Under the left arm of a waiter robot, the body has a hole for the shoulder joint. This part closes what the joint leaves open, and gives the flank its coloured panel. Datum: the shoulder's axis; sizes in mm.

- The opening runs from 70 ahead of the axis to 42 behind it, and from 105 below to 48 above, with round corners.
- A round flange and boss of diameter 72 pass through on the axis. They don't turn.
- The body around the opening is ABS, curved both ways. It is painted to order, after its ABS pieces are bonded on.
- The arm leaves at least 15 above the body's surface.
- The part stays on the body when that is slid sideways over the flange.
- It is wiped daily, and nobody should see a fastener.
- 150 a year.

Closing the hole tightly while still letting the flange through sets the one close dimension: a 74 mm hole on the axis, 1 mm clear of the 72 mm flange all round.

The rest is a thin skin that lies on the body. Vacuum-formed 1.5 mm ABS takes the double curve, and stands only 1.6 mm proud with its glue line, well inside the 15 mm under the arm. It is bonded, ABS to ABS, so there are no screws. Its edge is still a square step of 1.6 mm that a cloth can catch on, but it is glued down all round.

The outline reaches beyond the opening on every side, which gives the glue a land and hides the routed edge. It runs on downward to a rounded point as the coloured panel. It is bonded before painting, because the adhesive needs bare ABS. So body and panel are masked from each other along the panel's edge while each gets its colour.

The model, in CadQuery:

```python
"""Left side cover, where it sits on the robot: X runs backward, Z up from the floor, and the left side is -Y.

The origin is on the robot's middle plane. The shoulder's axis, the brief's datum, runs along Y at X = 50, Z = 1082.
"""

import math
import cadquery as cq

COVER_WALL = 1.5
BOND = 0.1
BODY_ROWS = (
    (0, -282, 326, 295, -28, 2.6, 2.3, 0),
    (85, -328, 346, 291, -48, 2.6, 2.4, 0),
    (170, -360, 324, 279, -75, 2.6, 2.5, 0),
    (250, -372, 274, 266, -106, 2.7, 2.6, 0),
    (320, -348, 208, 251, -123, 2.8, 2.7, 0),
    (380, -312, 148, 234, -127, 2.9, 2.8, 0),
    (430, -283, 106, 223, -120, 2.9, 2.9, 0),
    (490, -245, 144, 214, -100, 3.0, 2.9, 0),
    (570, -190, 186, 205, -60, 3.0, 2.9, 0),
    (660, -130, 220, 195, -10, 3.1, 2.9, 0),
    (740, -82, 232, 186, 28, 3.1, 2.8, 0),
    (810, -52, 204, 172, 44, 3.1, 2.8, 0),
    (870, -62, 144, 161, 40, 3.1, 2.9, 0),
    (930, -112, 136, 172, 33, 3.1, 3.1, 0),
    (1000, -158, 156, 203, 30, 3.1, 3.5, 0),
    (1070, -158, 174, 226, 38, 3.1, 3.8, 0),
    (1130, -114, 178, 233, 55, 2.8, 3.8, 0),
    (1184, -48, 176, 232, 66, 2.6, 3.6, 0.02),
    (1215, -30, 170, 204, 70, 2.3, 3.2, 0.13),
    (1225, -24, 146, 124, 58, 2.1, 2.5, 0.20),
    (1228, -19, 84, 54, 32, 2, 2, 0.27),
    (1239, -17, 73, 45, 28, 2, 2, 0.24),
    (1264, -17, 73, 45, 28, 2, 2, 0.10),
    (1304, -17, 73, 45, 28, 2, 2, 0),
)
SEAM_DRAFT, SEAM_RUN = 2, 65
CREASE_FROM, CREASE_TO, CREASE_DEPTH, CREASE_WIDTH = (110, 432), (-190, 325), 13, 34
SIDE_COVER_EDGE = [(104, 1191, 24), (108, 1060, 200), (22, 886, 40), (-48, 920, 40), (-56, 1063, 80)]
SHOULDER_X, SHOULDER_Z = 50, 1082
BOSS_D = 72
TRIM_DEPTH = 600


def steps(a, b, count):
    return [a + (b - a) * k / count for k in range(count + 1)]


def blend(rows, u):
    """The smooth row at u between the control rows (a cubic B-spline)."""
    rows = [[2 * a - b for a, b in zip(*rows[:2])], *rows, [2 * b - a for a, b in zip(*rows[-2:])]]
    k = max(min(int(u), len(rows) - 4), 0)
    t = u - k
    weights = ((1 - t) ** 3, 3 * t ** 3 - 6 * t * t + 4, -3 * t ** 3 + 3 * t * t + 3 * t + 1, t ** 3)
    return [sum(w * v for w, v in zip(weights, column)) / 6 for column in zip(*rows[k:k + 4])]


def body(u, turn):
    """The body's skin at row u, turn degrees from the front by the right side."""
    z, front, back, half, widest, full_front, full_back, slope = blend(BODY_ROWS, u)
    c, s = -math.cos(math.radians(turn)), math.sin(math.radians(turn))
    n, depth = (full_front, widest - front) if c < 0 else (full_back, back - widest)
    c *= (back - front) / 2
    reach = (abs(c / depth) ** n + abs(s) ** n) ** (-1 / n)
    x, z = widest + c * reach, z + slope * c * reach
    (x0, z0), (x1, z1) = CREASE_FROM, CREASE_TO
    along = (x - x0) / (x1 - x0)
    dent = CREASE_DEPTH * math.exp(-((z - z0 - (z1 - z0) * along) / CREASE_WIDTH) ** 2 - ((along - 0.45) / 0.42) ** 2)
    return cq.Vector(x, (half - dent) * s * reach, z)


def seam_draft(y):
    """The body's halves meet with a little draft"""
    return SEAM_RUN * math.radians(SEAM_DRAFT) * (math.exp(-y / SEAM_RUN) - 0.6)


def normal(a, b):
    return (body(a + 1e-3, b) - body(a - 1e-3, b)).cross(body(a, b + 1e-3) - body(a, b - 1e-3)).normalized()


def lifted(a, b, lift):
    p = body(a, b)
    return p + normal(a, b) * (lift + seam_draft(math.hypot(p.y, 2) - 2))


def surface(lift):
    """A styled surface, lifted along its normal."""
    along, across = steps(11.8, 17.4, 14), steps(28, 126, 16)
    sections = []
    for a in along:
        spline = cq.Edge.makeSpline([lifted(a, b, lift) for b in across], parameters=list(range(len(across))))
        sections.append(cq.Wire.assembleEdges([spline]))
    return cq.Solid.makeLoft(sections).Faces()[0]


def skin(inner, outer):
    """The wall between two lifts of a styled surface."""
    a, b = surface(inner), surface(outer)
    sides = [cq.Face.makeRuledSurface(e, f) for e, f in zip(a.Edges(), b.Edges())]
    return cq.Solid.makeSolid(cq.Shell.makeShell([a, b, *sides])).fix()


def make_right_side_cover():
    """A formed wall, routed square to the XZ plane: inside its outline, less the boss hole."""
    trim = cq.Workplane("XZ").polyline([(x, z) for x, z, _ in SIDE_COVER_EDGE]).close().extrude(-TRIM_DEPTH)
    for x, z, radius in SIDE_COVER_EDGE:
        trim = trim.edges(cq.selectors.NearestToPointSelector((x, TRIM_DEPTH / 2, z))).fillet(radius)
    boss_hole = cq.Workplane("XZ").center(SHOULDER_X, SHOULDER_Z).circle((BOSS_D + 2) / 2).extrude(-TRIM_DEPTH)
    wall = cq.Workplane(obj=skin(BOND, BOND + COVER_WALL))
    return wall.intersect(trim.cut(boss_hole))


result = make_right_side_cover().mirror("XZ")
```
